This part takes 40 A rms from a diode's solder lug down to the flexible strip over its chip. Heights are from the strip's top face, which is 3 mm wide and is soldered to your part.

A nickel-iron tube, coaxial with it, starts at 1.6 mm with a 2.6 mm bore and stays round to 6.0. Above that it is pressed flat with your part inside. The room left is 3.6 × 1.2 mm at 9.6, 3.8 × 0.4 at 10.1, and 4.1 × 0.4 from 11.4 to the tip at 14.8. A 1.8 mm hole is then pierced through both at 12.9.

The flat must end up gas-tight and conduct right to the hole. The tube is lowered over your part blind. The wire pull goes into the tube, not into you. 300,000 a year.

Copper, because the tube round it conducts badly. The shank is 2.2 mm across, which leaves 0.2 mm a side in the bore. Its 3.8 mm² loses about 0.1 W over 10 mm at 40 A.

The foot is a head, 3.2 mm across and 0.7 high, with a 0.2 mm radius into the shank. Its face has about twice the shank's area. It takes only 1.5 mm of wire to form, so one heading blow does it.

The shape shown is the finished one. The wire spreads in the pinch and fills the lug as a core 0.4 mm thick, 1.6 mm² in section, with 0.89 mm² left beside the hole. Before pressing, the tail is extruded to about that same section, so flattening pushes little copper back towards the chip. Its point finds the tube.

Silver plating forms the braze with the copper at about 780 °C and seals the flat before it is pierced.

CAD program (FreeCAD, mm):

```python
"""Lead. The wire keeps its section as it spreads in the pinch; its thin tail fills the lug.

Heights here count from the seating face of the diode's DO-4 base; the strip's top face, the brief's zero, is at z = 7.8.
"""

from math import sqrt
import FreeCAD as App
import Part
from FreeCAD import Vector

FLOOR = 1.2
TUBE_D, TUBE_WALL = 3, 0.2
ROUND_TO, PINCH_TO, LUG_FROM, LUG_TIP = 13.8, 17.4, 17.9, 22.6  # taller than the DO-4 outline's 20.3
HOLE_D = 1.8
HOLE_AT = 20.7
LUG_T, LUG_W = 0.8, 4.5
PINCH = [(ROUND_TO, TUBE_D, TUBE_D, 0.2, sqrt(TUBE_D ** 2 - 0.2 ** 2)), (15.8, 3.4, 1.8, 1.4, 2.1), (PINCH_TO, 4, 1.6, 3, 1.3)]
LUG = [(LUG_FROM, 4.2), (18.4, 4.4), (19.2, LUG_W), (LUG_TIP, LUG_W)]  # height, width
SPREADER_T = 1.5
DISC_T = 0.5
CHIP_T = 0.3
STRIP_T = 0.6
STRIP_R = 0.5
LEAD_D, HEAD_D, HEAD_H, HEAD_R = 2.2, 3.2, 0.7, 0.2  # headed copper wire
SPREAD = [(14.8, LEAD_D), (15.8, 2.6), (16.6, 3), (PINCH_TO, 3.6), (LUG_FROM, LUG_W)]  # height, width of the crimped lead
LOWER_AT = FLOOR + SPREADER_T
CHIP_AT = LOWER_AT + DISC_T
UPPER_AT = CHIP_AT + CHIP_T
STRIP_AT = UPPER_AT + DISC_T
LEAD_AT = STRIP_AT + 4 * STRIP_R + 3 * STRIP_T


def make_pinch(wall=0):
    """Where the tube goes from round to flat, dented on both sides; with wall, the room inside it."""
    sections = []
    for z, width, middle, dent, ridge in PINCH:
        x, y = (1 - 2 * wall / width) / 2, (1 - 2 * wall / middle) / 2
        half = [Part.Arc(Vector(dent * x, -ridge * y, z), Vector(width * x, 0, z), Vector(dent * x, ridge * y, z)),
                Part.Arc(Vector(dent * x, ridge * y, z), Vector(0, middle * y, z), Vector(-dent * x, ridge * y, z))]
        sections.append(Part.Wire([arc.toShape().rotated(Vector(0, 0, 0), Vector(0, 0, 1), turn)
                                   for turn in (0, 180) for arc in half]))
    return Part.makeLoft(sections, True, False, False, 8)


def make_pressed_end(wall=0):
    """The pinch and the pierced lug; with wall, the room inside them."""
    pinch = make_pinch(wall)
    sections = [max(pinch.Faces, key=lambda f: f.CenterOfMass.z).OuterWire]
    for z, width in LUG:
        r = LUG_T / 2 - wall
        x = width / 2 - wall - r
        a, b, c, d = Vector(x, -r, z), Vector(x, r, z), Vector(-x, r, z), Vector(-x, -r, z)
        sections.append(Part.Wire([Part.Arc(a, Vector(x + r, 0, z), b).toShape(),
                                   Part.LineSegment(b, c).toShape(),
                                   Part.Arc(c, Vector(-x - r, 0, z), d).toShape(),
                                   Part.LineSegment(d, a).toShape()]))
    lug = Part.makeLoft(sections, True, True)
    hole = Part.makeCylinder(HOLE_D / 2, 2 * LUG_T, Vector(0, -LUG_T, HOLE_AT), Vector(0, 1, 0))
    return pinch.fuse(lug).removeSplitter().cut(hole)


def make_lead_wire(end):
    """The headed wire; end lists height and diameter, on from its shank."""
    r, z = LEAD_D / 2, LEAD_AT + HEAD_H
    start, stop = Vector(r + HEAD_R, 0, z), Vector(r, 0, z + HEAD_R)
    bend = HEAD_R * (1 - sqrt(0.5))
    fillet = Part.Arc(start, Vector(r + bend, 0, z + bend), stop).toShape()
    points = [stop, *[Vector(d / 2, 0, h) for h, d in end], Vector(0, 0, end[-1][0]),
              Vector(0, 0, LEAD_AT), Vector(HEAD_D / 2, 0, LEAD_AT), Vector(HEAD_D / 2, 0, z), start]
    lines = [Part.LineSegment(p, q).toShape() for p, q in zip(points, points[1:])]
    half = Part.Face(Part.Wire([fillet, *lines]))
    return half.revolve(Vector(0, 0, 0), Vector(0, 0, 1), 360)


wire, spread = make_lead_wire([(ROUND_TO, LEAD_D)]), make_lead_wire([*SPREAD, (LUG_TIP, LUG_W)])
room = make_pressed_end(TUBE_WALL)
lead = spread.common(room).fuse(wire).removeSplitter()

result = lead
Part.show(result)
```
